- Fills the gap between a drone's tailplane and the boom under it; one at each boom.
- Datum: tailplane leading edge; s aft, h up, in mm.
- Tailplane underside: h = -13.7 at s = 53, -12.7 at s = 80, -10.3 at s = 108.
- Boom: 18 wide, top edge rounded 8 deep, crest at h = -22 at s = 47, -22.5 at s = 87, -31 at s = 128.
- Two 6 mm metal posts rise from the boom at s = 53 and 108, square to the chord, and carry the screws.
- A servo socket, 10.5 x 4, stands upright at s = 80. Only the right boom uses it, but both sides take the same piece.
- Tail load: about 13 N a boom at 20 m/s.
- Outdoors in rain; 200 a year.

The metal posts take the screws' clamping force. What remains is to support them sideways, stop the tail rocking and close a gap with two different curves. The pad is printed in PA12, because its top is the tailplane's profile and its underside the boom's rounded crest, each cut to fit directly.

In plan it is an 80 x 16 mm slot shape, just narrower than the boom, and reaches past both posts. Its thickness follows the gap, from about 8 mm at the front post to about 15 mm at the rear one.

The posts pass through 6.15 mm holes, which leave a bond line. Between them a rectangular way takes the servo socket, with 0.15 mm all round for adhesive. Two pockets, 15 x 12 mm, remove nylon that carries nothing. They leave about 2 mm of wall beside each post.

CAD program (CadQuery, mm):

```python
"""Tail pad, in s, y, h from the tailplane's leading edge.
The boom is part of a side frame, whose outline FRAME_LINE is in the drone's own x (aft) and z (up); TAIL is the tailplane's place there."""

import math
from itertools import accumulate
import cadquery as cq

GLUE, SEAM = 0.15, 0.09  # bond line; how far off the boom's middle its crest section is drawn
EDGE = 0.5
POINT_D = 6
FRAME_HALF = 9
FRAME_ROUND = 8
FRAME_LINE = [
    (-215, 4), (-224, 8), (-227, 17), (-222, 34), (-208, 57), (-184, 83), (-153, 106), (-114, 130), (-78, 149), (-40, 162), (0, 170), (45, 174),
    (100, 170), (150, 160), (190, 153), (230, 151), (270, 157), (305, 172), (340, 197), (375, 226), (410, 248), (445, 260), (480, 263), (520, 259),
    (560, 247), (592, 229), (610, 212), (616, 202), (614, 193), (605, 190), (597, 195), (585, 206), (562, 219), (530, 231), (495, 238), (465, 237),
    (435, 228), (406, 211), (381, 190), (357, 166), (331, 144), (300, 124), (268, 110), (240, 103), (222, 97), (214, 84), (220, 62), (234, 37),
    (246, 21), (249, 12), (244, 4), (235, 3), (227, 8), (210, 29), (185, 62), (155, 93), (120, 115), (80, 126), (40, 129), (0, 126), (-40, 119),
    (-80, 106), (-120, 89), (-151, 71), (-180, 49), (-196, 29), (-202, 17), (-206, 8)]
TAIL = cq.Location((435, 0, 289), (0, 1, 0), 5)
TAIL_FOIL, TAIL_HALF = (0, 0, 176, 2.5, 13.5), 295
TAIL_SCREWS = (53, 108)
TAIL_PLUG_S = 80
JR_SOCKET = (10.5, 4, 18)


def rim_points(line):
    """Points and directions round a smooth closed outline that runs clockwise, and how far round it each of them lies."""
    curve = cq.Edge.makeSpline([cq.Vector(*p) for p in line], periodic=True)
    marks = [0.0, *accumulate(math.dist(a, b) for a, b in zip(line, line[1:] + line[:1]))]
    steps = [a + (b - a) * f for a, b in zip(marks, marks[1:]) for f in (0, 0.5)] + marks[-1:]
    at = lambda m: curve.positionAt(m % marks[-1], mode="parameter")
    return [(at(m), (at(m + 0.01) - at(m - 0.01)).normalized()) for m in steps], steps


def pillow(line, levels, span=8):
    """A solid through one outline, set in by so much at each height: levels of (height, inset)."""
    spots, steps = rim_points(line)
    cuts, wires = [*range(0, len(spots) - 3, span), len(spots) - 1], []
    for high, inset in levels:
        points = [p + way.cross(cq.Vector(0, 0, 1)) * inset + cq.Vector(0, 0, high) for p, way in spots]
        pace = lambda k, j: spots[k][1] * ((points[k] - points[j]).Length / (spots[k][0] - spots[j][0]).Length)
        wires.append(cq.Wire.assembleEdges([
            cq.Edge.makeSpline(
                points[a:b + 1],
                tangents=[pace(a, a + 1), pace(b, b - 1)],
                parameters=[m - steps[a] for m in steps[a:b + 1]],
                scale=False,
            )
            for a, b in zip(cuts, cuts[1:])
        ]))
    return cq.Solid.makeLoft(wires)


def frame_levels(wall=0.0, start=0):
    return [((FRAME_HALF - wall) * math.sin(math.radians(a)) if a else SEAM, FRAME_ROUND - (FRAME_ROUND - wall) * math.cos(math.radians(a))) for a in range(start, 91, 15)]


def frame_bed():
    """What is bonded over the frame is cut to this."""
    return pillow(FRAME_LINE, frame_levels(-GLUE, -90)).moved(cq.Location(cq.Plane.named("XZ")))


def foil_point(section, t):
    """A point of an aerofoil's underside at t, the root of the share of its chord. NACA four-digit law."""
    _, lead, chord, _, lower = section
    rise = lower * (2.969 * t - 1.26 * t ** 2 - 3.516 * t ** 4 + 2.843 * t ** 6 - 1.036 * t ** 8) + EDGE * t * t
    return lead + chord * t * t, -rise


def tail_bed():
    """The tailplane below its chord line."""
    _, lead, chord, _, _ = TAIL_FOIL
    return (
        cq.Workplane("XZ")
        .spline([foil_point(TAIL_FOIL, k / 14) for k in range(15)], parameters=list(range(15)))
        .lineTo(lead + chord, 0)
        .close()
        .extrude(TAIL_HALF, both=True)
    )


pockets = (
    cq.Workplane("XY")
    .pushPoints([(65.5, 0), (95, 0)])
    .rect(15, 12)
    .extrude(-40)
    .edges("|Z")
    .fillet(2)
)

pad = (
    cq.Workplane("XY", origin=(0, 0, -8))
    .pushPoints([(sum(TAIL_SCREWS) / 2 - 2, 0)])
    .slot2D(80, 16)
    .extrude(-29)
    .cut(frame_bed().moved(TAIL.inverse))
    .cut(tail_bed())
    # for the posts and the servo's socket, and pockets
    .pushPoints([(s, 0) for s in TAIL_SCREWS])
    .circle((POINT_D + GLUE) / 2)
    .cutThruAll()
    .pushPoints([(TAIL_PLUG_S, 0)])
    .rect(JR_SOCKET[0] + 2 * GLUE, JR_SOCKET[1] + 2 * GLUE)
    .cutThruAll()
    .cut(pockets)
)

result = pad
```
